This part holds the front idler's axle of a rubber-tracked robot and slides fore and aft to keep the track tight.

The datums are the axle's axis in the normal position and the plastic pad that the part slides on. Four fixed posts, 14 mm thick, stand on the pad in a 72 × 80 mm pattern (fore-aft × up) centred 7 mm ahead of the axis. Their 24 mm heads begin 18.2 mm above the pad. Travel is 24 mm forward and 10 mm back.

A coil spring, 21.5 mm outside and 56 mm long, pushes forward with 600 N. Its axis is 11 mm above the pad, and its seat, 44 mm high, lies 80 mm behind the axis. After 3 mm of recoil the part must stop on that seat, against up to 3,840 N, which acts 98 mm above the pad, midway between the axle's two wheels.

The 20 mm axle has a 28 × 4 mm head on the pad side. The nearer wheel's bearing begins 31.5 mm up; the hub around it has a 36 mm mouth. Mud; 200 a year.

A disc suits a part that is loaded round an axle, so it starts as a 160 mm turning in 6061, with its boss in the same setting. The slots and notch are milled. Hard anodising gives the sliding faces a wearing skin.

The plate is 18 mm thick, which leaves 0.2 mm under the posts' heads. Four slots, 14.2 mm wide with 33.8 mm between end centres, give the 34 mm of travel.

The spring sits in a 26 mm notch whose floor is 24 mm behind the axis: 80 less its 56 mm. The notch's corners have a 2 mm radius, which leaves 22 mm of flat floor for the 21.5 mm spring. Corners of 4 mm would leave only 18 mm, and the spring would ride up to 0.4 mm up on them. The rim is cut flat at 77 mm, so it meets the seat after 3 mm. The two lands beside the notch give about 310 mm², or 12 MPa at 3,840 N.

A 40 mm boss with a 26 mm nose reaches up to the bearing and gives the axle a 27 mm press seat. The 3,840 N, 98 mm up, bends the axle in it with about 314 N m. Counting only the 23.5 mm inside the 40 mm boss, that presses the bore with up to 180 MPa; 6061-T6 yields at about 275 MPa. The axle's head sinks 4.5 mm, clear of the pad. A window and two 24 mm holes save weight.

The model, in build123d:

```python
"""Idler carrier. Slides along x on four guide bushes. The spring in its notch takes up the track's slack; under the drive's pull its heel stops on the spring's seat."""

from build123d import *

HULL_W = 350
HALF_W = HULL_W / 2
GAUGE = 550
TRACK_X = GAUGE / 2
IDLER_SPREAD = 106
CARRIER_D, CARRIER_T = 160, 18
SLIDE = (-24, 10)
CLAMP_GRID = (72, 80)
BOSS_D = 40
GUIDE_D = 14
GUIDE_PLAY = 0.2
SLIDE_PAD = (214, 120, 2)
CARRIER_WINDOW, CARRIER_CORNER, CARRIER_WINDOW_R, CARRIER_HOLE_D, CARRIER_HOLE_R = (40, 56), 8, 44, 24, 62
NOTCH_FLOOR = 24
NOTCH_W = 26
NOTCH_CORNER = 2  # leaves 22 of flat floor for the spring
CARRIER_HEEL = 77
WHEEL_W = 32
BEARING_6004 = (20, 42, 12, 27)
HUB_LIP = 2.5
AXLE_HEAD = (28, 4)
SLEEVE_D = 26
WHEEL_X = TRACK_X - WHEEL_W / 2
IDLER_X = [WHEEL_X - IDLER_SPREAD / 2, WHEEL_X + IDLER_SPREAD / 2]
CARRIER_X = HALF_W + SLIDE_PAD[2]
IDLER_HEAD_X = CARRIER_X + AXLE_HEAD[1] + 0.5
CARRIER_H = IDLER_X[0] + HUB_LIP - CARRIER_X
EDGE = 0.3


def grid(across, along, at=(0, 0)):
    return [(at[0] + i * across / 2, at[1] + k * along / 2) for k in (-1, 1) for i in (-1, 1)]


def half_section(*points):
    """A closed (radius, z) outline, to be revolved about Z."""
    with BuildSketch(Plane.XZ) as sketch:
        Polygon(*points, align=None)
    return sketch.sketch


CARRIER_SLOTS = grid(*CLAMP_GRID)
SLOT_W, SLOT_L = GUIDE_D + GUIDE_PLAY, SLIDE[1] - SLIDE[0] - GUIDE_PLAY
CARRIER_SINK = (AXLE_HEAD[0] + 1, IDLER_HEAD_X - CARRIER_X)


def boss_outline():
    """The boss that holds the idler's axle; its nose reaches into the hub, up to the bearing."""
    nose, boss, step = SLEEVE_D / 2, BOSS_D / 2, CARRIER_H - HUB_LIP - 1
    return [(nose - EDGE, CARRIER_H), (nose, CARRIER_H - EDGE), (nose, step), (boss - 1, step), (boss, step - 1), (boss, CARRIER_T + 2), (boss + 2, CARRIER_T)]


with BuildPart() as carrier:
    with BuildSketch():
        Circle(CARRIER_D / 2)
        with Locations(*CARRIER_SLOTS):
            SlotCenterToCenter(SLOT_L, SLOT_W, mode=Mode.SUBTRACT)
        with Locations((-CARRIER_WINDOW_R, 0)):
            RectangleRounded(*CARRIER_WINDOW, CARRIER_CORNER, mode=Mode.SUBTRACT)
        with Locations((NOTCH_FLOOR + CARRIER_D / 2, 0)):
            RectangleRounded(CARRIER_D, NOTCH_W, NOTCH_CORNER, mode=Mode.SUBTRACT)
        with Locations((CARRIER_HEEL + CARRIER_D / 2, 0)):
            Rectangle(CARRIER_D, CARRIER_D, mode=Mode.SUBTRACT)
        with Locations((0, CARRIER_HOLE_R), (0, -CARRIER_HOLE_R)):
            Circle(CARRIER_HOLE_D / 2, mode=Mode.SUBTRACT)
    extrude(amount=CARRIER_T)
    revolve(half_section((0, CARRIER_H), *boss_outline(), (0, CARRIER_T)), Axis.Z)
    with Locations(Location((0, 0, 0), (180, 0, 0))):
        CounterBoreHole(BEARING_6004[0] / 2, CARRIER_SINK[0] / 2, CARRIER_SINK[1])

result = carrier.part
```
